Pulling a 1.4 kg rectifier module out of its rack bay takes up to 80 N from one bare hand, and the module's face needs something to hold. That face is 126 wide and 41.4 high; measured from its right edge, as you face it, and mid height, it has M4 threads at 21 and 117 on the middle line, two 40 mm square fans behind grilles centred at 48 and 90, and 3 mm status lamps at 119, 14 above and below the line, which must stay visible. The grip may stand out 50 mm at most, and 6,000 are wanted a year.

The fans fill most of the face, so the grip must bridge them and block little air. A strap folded to a hat does both: 16 mm wide and 2 mm thick, standing 30 mm out. Inside it is 74 wide and 28 deep, room for three fingers of a large hand.

I blank it from stainless 304, bend it four times on the brake, and tumble it so that no edge cuts. It needs no coating that a hand could wear off.

The feet have 4.5 mm holes 96 apart for the M4 screws. They reach 8 mm above and below the middle line, 4.5 short of the lamps.

Taken as freely held at its screws, the strap sees 80 × 96 / 4 = 1,920 N mm at mid grip. Over a section modulus of 10.7 mm³ that is 180 MPa, below the 205 MPa yield of soft 304. The screwed feet lower it further.

The part in CadQuery (millimetres):

```python
"""Handle. The origin lies on the module's face at mid height, 69 from its right edge; x runs to the left and z out of the face."""

import cadquery as cq

M4_HOLE = 4.5
HANDLE_T, HANDLE_W, HANDLE_LOOP, HANDLE_OUT, HANDLE_L, HANDLE_SCREW = 2, 16, 78, 30, 108, 48

# A strap folded to a hat, with its feet on z = 0
x, low, high = HANDLE_LOOP / 2, HANDLE_T / 2, HANDLE_OUT - HANDLE_T / 2
handle = (
    cq.Workplane("XZ")
    .polyline([
        (-HANDLE_L / 2, 0),
        (-x + HANDLE_T, 0),
        (-x + HANDLE_T, HANDLE_OUT - HANDLE_T),
        (x - HANDLE_T, HANDLE_OUT - HANDLE_T),
        (x - HANDLE_T, 0),
        (HANDLE_L / 2, 0),
        (HANDLE_L / 2, HANDLE_T),
        (x, HANDLE_T),
        (x, HANDLE_OUT),
        (-x, HANDLE_OUT),
        (-x, HANDLE_T),
        (-HANDLE_L / 2, HANDLE_T),
    ])
    .close()
    .extrude(HANDLE_W / 2, both=True)
)

# Inside of the bends, then the outside
handle = (
    handle.edges("|Y")
    .filter(lambda e: abs(e.Center().x) < HANDLE_SCREW and low < e.Center().z < high)
    .fillet(HANDLE_T)
)
handle = (
    handle.edges("|Y")
    .filter(lambda e: abs(e.Center().x) < HANDLE_SCREW and not low < e.Center().z < high)
    .fillet(2 * HANDLE_T)
)

# Rounded ends of the feet
handle = handle.edges("|Z and (<X or >X)").fillet(HANDLE_T)

holes = (
    cq.Workplane("XY")
    .pushPoints([(-HANDLE_SCREW, 0), (HANDLE_SCREW, 0)])
    .circle(M4_HOLE / 2)
    .extrude(HANDLE_T)
)

result = handle.cut(holes)
```
